Bottom and sides of a workbench drawer are wanted as one body; separate panels close its ends. Datum: the rear panel's outer face, at the middle of the body's underside; y forward, z up.

- Holds a tray 360 x 440 x 90 mm, 30 kg.
- Slides bear on both sides, 431.5 mm apart, with holes for 4 mm rivets at y = 39 and 469, z = 76.25.
- End panels 429.5 mm wide and 110 mm high stand at y = 0 and y = 522, flanges inwards.
- Drawers repeat every 128 mm in height.
- A locking hook 2 mm thick, 26.25 mm left of the middle seen from the front, drops to 5 mm below the underside. Its tooth lies between y = -16.5 and -2.5, and its hub starts at y = -27.5. It holds against a 300 N pull.
- Dry rooms.
- 3,000 a year.

The body is one U of 1 mm DC01, laser-cut, folded and powder coated. It is 431.5 mm wide to fill the space between the slides, and 112 mm high, which takes the end panels between bottom and rims and leaves 16 mm to the next drawer.

The upper edges turn in by 10 mm. This stiffens the sides and hides the cut edge, and 411.5 mm stays open for the 360 mm tray. The returned edges need a gooseneck punch for the last two bends.

The body runs on 25 mm behind the rear panel, 2.5 mm short of the hook's hub. In this tail a slot of 10 x 17 mm takes the hook, with 4 mm of room on each side of it. The 6 mm rim behind the slot takes the pull in the plane of the sheet, where thin sheet is strongest. The rivet holes are 4.3 mm, as powder closes them slightly.

The model, in FreeCAD:

```python
"""Drawer."""

import FreeCAD as App
import Part
from FreeCAD import Vector

BOX_W = 500
BOX_D = 585
BOX_H = 455
THIN, THICK, PLATE = 1, 1.5, 2  # sheet; bends have an inside radius of one thickness
FLOOR_H = 18
HEADER_H = 49
UPRIGHT_DEEP = 20
INNER_W, ROOF_Z = BOX_W - 2 * THIN, BOX_H - THIN
OPEN_W, OPEN_H = INNER_W - 2 * UPRIGHT_DEEP, ROOF_Z - HEADER_H - FLOOR_H
UPRIGHT_L = ROOF_Z - THICK - FLOOR_H  # between its tabs
MID_Z = FLOOR_H + UPRIGHT_L / 2
SLIDE_DEEP = 13.25  # a 12.7 slide takes up 12.7 to 13.5; once upright and drawer are coated
DRAWER_HOLES = (35, 465)
RIVET_HOLE = 4.3
DRAWERS, GAP, FRONT_DEEP = 3, 3, 18
DRAWER_L, DRAWER_H, DRAWER_RISE, LIP = 522, 112, 10, 10  # the body stands DRAWER_RISE over its front's lower edge
TAIL, CATCH_RIM, CATCH_L, CATCH_W = 25, 6, 17, 10  # the bottom runs on behind the rear end, with a slot for the hook
PITCH = (OPEN_H - GAP) / DRAWERS
DRAWER_W = OPEN_W - 2 * SLIDE_DEEP
DRAWER_Z, SLIDE_Z = FLOOR_H + GAP + DRAWER_RISE, MID_Z - PITCH
DRAWER_BACK, SLIDE_Y = BOX_D - THIN - DRAWER_L, BOX_D - FRONT_DEEP - 1
CATCH_Y = DRAWER_BACK - TAIL + CATCH_RIM
BAR_W = 48
PLAY = 0.25
HOOK_X = BAR_W / 2 + PLATE + PLAY


def fillet_along(shape, axis, radius):
    """Fillet the straight edges that run along axis."""
    edges = [e for e in shape.Edges if abs(e.tangentAt(e.FirstParameter).dot(axis)) > 0.99]
    return shape.makeFillet(radius, edges)


# bottom and sides; the rear end stands on y = 0
length = TAIL + DRAWER_L
drawer = fillet_along(
    Part.makeBox(DRAWER_W, length, DRAWER_H, Vector(-DRAWER_W / 2, -TAIL, 0)),
    Vector(0, 1, 0),
    2 * THIN,
)
inside = fillet_along(
    Part.makeBox(
        DRAWER_W - 2 * THIN, length, DRAWER_H - 2 * THIN, Vector(-DRAWER_W / 2 + THIN, -TAIL, THIN)
    ),
    Vector(0, 1, 0),
    THIN,
)
mouth = Part.makeBox(
    DRAWER_W - 2 * LIP, length, DRAWER_H, Vector(-DRAWER_W / 2 + LIP, -TAIL, DRAWER_H / 2)
)
rivet_holes = [
    Part.makeCylinder(
        RIVET_HOLE / 2,
        2 * DRAWER_W,
        Vector(-DRAWER_W, SLIDE_Y - at - DRAWER_BACK, SLIDE_Z - DRAWER_Z),
        Vector(1, 0, 0),
    )
    for at in DRAWER_HOLES
]
# the hook bears on this slot's rear edge, in the plane of the sheet
catch = fillet_along(
    Part.makeBox(CATCH_W, CATCH_L, THIN, Vector(HOOK_X - CATCH_W / 2, CATCH_Y - DRAWER_BACK, 0)),
    Vector(0, 0, 1),
    THIN,
)

result = drawer.cut(inside).cut(mouth).cut(rivet_holes).cut(catch)
Part.show(result)
```
